Both ends of a servo motor's magnet rotor need a plate that supports the edge of the glass tape wound over the magnets and lets the finished rotor be balanced. The plate's inner face, the datum, lies on a steel core of 86 mm with a 56 mm spigot 4 mm high and four M5 threads, 13 mm deep, on a 70 mm circle; around the core stand magnets of alternating poles out to 110 mm diameter, and the tape runs 10 mm past them. At 3,000 rpm the 11.4 kg rotor may keep about 45 g mm of imbalance at each end. The yearly need is 6,000.

The plate covers the ends of magnets with alternating poles. Steel would bridge them and waste flux, so it is aluminium 6061-T6, turned from a slug of tube and then drilled.

Its rim is 110 mm, flush with the magnets, so the tape runs straight onto it. The plate is 14 mm thick: the tape covers 10 mm and leaves 4 mm bare. A 56 mm bore centres it on the core's spigot, and four 5.5 mm holes take M5 screws.

For balancing, weight is added with set screws rather than drilled away, so a correction can be undone. Twelve M6 threads on a 94 mm circle give a place every 30°. A screw of 0.65 to 1.2 g at radius 47 mm corrects 30 to 55 g mm, which suits the 45 g mm limit.

The threads are 10 mm deep. Their drilled holes end about 1 mm before the inner face, and 5 mm of metal remains towards the rim.

The model, in CadQuery:

```python
"""Rotor end plate. Its rim carries the bandage's edge; its free face takes the balancing screws, each good for 30 to 55 g mm."""

from math import cos, radians, sin, tan
import cadquery as cq

LEAD = 0.5  # lead-in chamfer
CLEAR = {2.5: 2.9, 3: 3.4, 5: 5.5, 8: 9}  # clearance holes
PITCH = {2.5: 0.45, 3: 0.5, 4: 0.7, 5: 0.8, 6: 1, 8: 1.25, 12: 1.75}
CORE_D = 86
CORE_SPIGOT_D = 56
MAGNET_T = 12
ROTOR_D = CORE_D + 2 * MAGNET_T
END_PLATE_T = 14
PLATE_SCREW_PCD = 70
BALANCE_PCD, BALANCE_HOLES, BALANCE_TAP = 94, 12, 10  # M6, in the free face of each end plate


def polar(radius, angle):
    return radius * cos(radians(angle)), radius * sin(radians(angle))


def ring_of(pcd, count, first=0):
    return [polar(pcd / 2, first + 360 * k / count) for k in range(count)]


def revolved(points):
    """A solid turned about Z from (radius, height) points."""
    return cq.Workplane("XZ").polyline(points).close().revolve(360, (0, 0), (0, 1))


def tap_drill_depth(size, depth):
    return depth + 2 * PITCH[size]


def tapped(size, depth):
    """A blind tapped hole that goes down from z = 0."""
    core, bottom = (size - PITCH[size]) / 2, tap_drill_depth(size, depth)
    return revolved([(0, 0), (size / 2, 0), (size / 2, -depth), (core, -depth), (core, -bottom), (0, -bottom - core * tan(radians(20)))])


PLATE_SCREWS, BALANCE_SPOTS = ring_of(PLATE_SCREW_PCD, 4, 45), ring_of(BALANCE_PCD, BALANCE_HOLES)
END_PLATE_RIM = [(ROTOR_D / 2 - LEAD, END_PLATE_T), (ROTOR_D / 2, END_PLATE_T - LEAD), (ROTOR_D / 2, 0)]
END_PLATE_BORE = [(CORE_SPIGOT_D / 2 + LEAD, 0), (CORE_SPIGOT_D / 2, LEAD), (CORE_SPIGOT_D / 2, END_PLATE_T)]

plate = (
    revolved(END_PLATE_RIM + END_PLATE_BORE)
    .faces(">Z")
    .workplane(origin=(0, 0, END_PLATE_T))
    .pushPoints(PLATE_SCREWS)
    .hole(CLEAR[5])
)

balance_hole = tapped(6, BALANCE_TAP).val()
balance_holes = (
    cq.Workplane("XY", origin=(0, 0, END_PLATE_T))
    .pushPoints(BALANCE_SPOTS)
    .eachpoint(lambda loc: balance_hole.moved(loc), useLocalCoordinates=True)
)

result = plate.cut(balance_holes)
```
